During assembly of a robot's forearm, three long drive tubes are held only at their rear ends until the wrist's shafts go in. Their front ends must not drop out of reach meanwhile.

Datum: the forearm's axis.
- A fixed stainless tube, 60 mm outside, runs along the axis and can carry the part.
- The drive tubes are 25 across, at radius 90, at 180°, 30° and −30°. They are threaded in lengthwise before their couplings go on.
- Each front end weighs about 1 kg with its coupling. The couplings begin 16 mm ahead of the part's rear face.
- In service the tubes turn at up to about 420 rpm and must touch nothing.
- The forearm's inside is 250 across here.
- Quantity: 400 a year.

This is a catch for three weights of about 10 N, used once and then idle, so it should be one plain plate. I laser-cut it from 3 mm 304, which can be welded to the stainless tube it sits on.

Three holes of 28 mm surround the drive tubes. Their 1.5 mm of clearance all round lets the tubes turn freely in service, yet in assembly a tube can sink by no more than that at the plate and still meets its shaft. The middle hole, 60.4, slides over the fixed tube.

The outline is a band drawn round three circles of R22, one at each drive tube. It leaves 8 mm of metal outside each hole and at least 15 beside the middle one. Its farthest point is 112 from the axis, 13 short of the forearm's wall. At 3 mm thick it stays 13 mm behind the couplings.

The part in FreeCAD (millimetres):

```python
"""Shaft steady."""

import math

import FreeCAD as App
import Part
from FreeCAD import Vector


def polar(r, angle):
    return r * math.cos(math.radians(angle)), r * math.sin(math.radians(angle))


CONDUIT_R = 30
CONDUIT_PLAY = 0.2
STEADY_THICK = 3
STEADY_HOLE_R = 14
STEADY_R = 22
WRIST_MODULE = 2
WRIST_PINION = 18
WRIST_GEAR = 72
SHAFT_R = WRIST_MODULE * (WRIST_PINION + WRIST_GEAR) / 2
SHAFT_ANGLES = (180, 30, -30)  # of the drive tubes, in degrees
SHAFTS = [polar(SHAFT_R, a) for a in SHAFT_ANGLES]
HOSE_WAY_R = CONDUIT_R + CONDUIT_PLAY


def belt(circles):
    """The outline that a belt makes round circles (x, y, r), which are listed anticlockwise."""
    rounds = [(Vector(x, y, 0), r) for x, y, r in circles]
    pairs = list(zip(rounds, [*rounds[1:], rounds[0]]))
    ways = [math.degrees(math.atan2((b - a).y, (b - a).x) - math.acos((ra - rb) / (b - a).Length)) for (a, ra), (b, rb) in pairs]
    edges = []
    for ((a, ra), (b, rb)), arrives, leaves in zip(pairs, [ways[-1], *ways], ways):
        middle = arrives + (leaves - arrives) % 360 / 2
        start, mid, end = [a + Vector(*polar(ra, angle)) for angle in (arrives, middle, leaves)]
        edges.append(Part.Arc(start, mid, end).toShape())
        edges.append(Part.makeLine(end, b + Vector(*polar(rb, leaves))))
    return Part.Face(Part.Wire(edges))


outline = belt([(*at, STEADY_R) for at in SHAFTS[::-1]])
thick = STEADY_THICK
windows = [
    Part.makeCylinder(r, thick, Vector(x, y, 0))
    for x, y, r in ((0, 0, HOSE_WAY_R), *[(*at, STEADY_HOLE_R) for at in SHAFTS])
]

plate = outline.extrude(Vector(0, 0, thick)).cut(windows)

result = plate
Part.show(result)
```
